Two magnetic end switches and a vacuum fitting need a fixed holder along the side of an air slide. Take x from the slide's middle and z from the machine's face.

It bolts to the guide rail's flank, flat up to z 9.5, with M3 threads at x ±21.25, z 5. A 2.5 mm vacuum hole opens there at x 0, z 5, to be sealed by a 3 x 1 O-ring. The customer's vacuum fitting is M5, from outside.

Above z 10 the carriage runs past in the same plane as the flank, ±12.5 mm. A cover and screw heads stand 1.1 mm out from it. Its magnets are at z 14.

The switches are 4 mm round, 23 mm long, with a face 2.8 mm wide. A set screw in each presses against whatever lies behind it. The user sets them along x from outside.

Keep within x ±42, below z 22 and within 11 mm of the flank. Light and non-magnetic; 2,000 a year.

The switches must slide and clamp anywhere, which asks for two grooves of constant section. That is an extrusion: 6063-T6, sawn to 75 mm, drilled, tapped and anodised. Aluminium leaves the magnets' field alone.

Each groove is 4.2 mm round with a 3 mm mouth. The set screw pushes the switch against the lips, so no clamp is needed. The grooves lie at z 16.8 and 11.3, nearly the same distance above and below the magnets, with a 1.3 mm web between them.

The foot is 8.5 mm thick and rests on the rail's flank. Above z 9 the section is 7 mm thick, which leaves 1.5 mm to the carriage and 0.4 mm to its screw heads.

The M3 heads sink 3.2 mm, below the outer face. The vacuum thread is 4.2 mm deep and a 2.5 mm hole runs on through the foot. A seat 0.75 mm deep on the inner side squeezes the O-ring by a quarter.

CAD program (build123d, mm):

```python
"""Switch rail. y = 0 is its outer face."""

import math
from build123d import *

SINK, SMALL_SINK = 0.2, 0.1  # countersinks of threads
PITCH = {2: 0.4, 2.5: 0.45, 3: 0.5, 4: 0.7, 5: 0.8, 6: 0.5}  # ISO metric coarse, but fine for M6; only M5 is used here
DRILL_POINT = 140
PORT_M = 5
PORT_THREAD = 4.2
PORT_DRILL = 5.5
RING_DEPTH = 0.75
M3_CLEAR = 3.4
M3_SINK = 3.2
TRACK_L, TRACK_TOP, TRACK_BOTTOM, TRACK_T, TRACK_FOOT_T, TRACK_FOOT_Z, TRACK_R = 75, 20, 0.5, 7, 8.5, 9, 0.4
GROOVE_Z = (16.8, 11.3)
GROOVE_D, GROOVE_MOUTH, GROOVE_IN = 4.2, 3, 2.2  # round groove for 4 mm switches
TRACK_SCREW_X, TRACK_HOLE_Z, TRACK_HEAD_D = 21.25, 5, 6.5
VACUUM_D = 2.5
VACUUM_SEAT_D = 5.1
UP = (Align.CENTER, Align.CENTER, Align.MIN)
SIDES = (-1, 1)


def outline(points):
    """A face through (x, y) or (x, y, corner radius)."""
    with BuildSketch() as shape:
        with BuildLine():
            Polyline(*[p[:2] for p in points], close=True)
        make_face()
        for x, y, radius in [p for p in points if len(p) == 3]:
            fillet(shape.vertices().sort_by_distance((x, y, 0))[0], radius)
    face = shape.face()
    return face if face.normal_at().Z > 0 else -face


def turned(points):
    """A solid of revolution about Z through (radius, z)."""
    with BuildPart() as solid:
        with BuildSketch(Plane.XZ):
            add(outline(points))
        revolve(axis=Axis.Z)
    return solid.part


def tapped(m, thread, depth, sink=SINK):
    """A blind, countersunk thread down from z = 0."""
    core = (m - PITCH[m]) / 2
    point = core / math.tan(math.radians(DRILL_POINT / 2))
    return turned([(0, 0), (0, -depth - point), (core, -depth), (core, -thread), (m / 2, -thread), (m / 2, -sink), (m / 2 + sink, 0)])


def near_side(x, y, z):
    """A place on a face that looks toward -y."""
    return Plane((x, y, z), x_dir=(1, 0, 0), z_dir=(0, -1, 0)).location


def track_section():
    """The switch rail's extruded section: x from its outer face inward, y the height."""
    with BuildSketch() as section:
        add(outline([(x, z, TRACK_R) for x, z in (
            (0, TRACK_BOTTOM), (TRACK_FOOT_T, TRACK_BOTTOM), (TRACK_FOOT_T, TRACK_FOOT_Z), (TRACK_T, TRACK_FOOT_Z), (TRACK_T, TRACK_TOP), (0, TRACK_TOP))]))
        with Locations([(GROOVE_IN, z) for z in GROOVE_Z]):
            Circle(GROOVE_D / 2, mode=Mode.SUBTRACT)
            Rectangle(GROOVE_D, GROOVE_MOUTH, align=(Align.MAX, Align.CENTER), mode=Mode.SUBTRACT)
    return section.face()


with BuildPart() as track:
    with BuildSketch(Plane.YZ):
        add(track_section())
    extrude(amount=TRACK_L / 2, both=True)
    with Locations([near_side(s * TRACK_SCREW_X, 0, TRACK_HOLE_Z) for s in SIDES]):
        CounterBoreHole(M3_CLEAR / 2, TRACK_HEAD_D / 2, M3_SINK)
    # Vacuum port, and the seat of its O-ring
    with Locations(near_side(0, 0, TRACK_HOLE_Z)):
        add(tapped(PORT_M, PORT_THREAD, PORT_DRILL, SMALL_SINK), mode=Mode.SUBTRACT)
        Hole(VACUUM_D / 2)
    with Locations(near_side(0, TRACK_FOOT_T, TRACK_HOLE_Z)):
        Cylinder(VACUUM_SEAT_D / 2, RING_DEPTH, align=UP, mode=Mode.SUBTRACT)

result = track.part
```
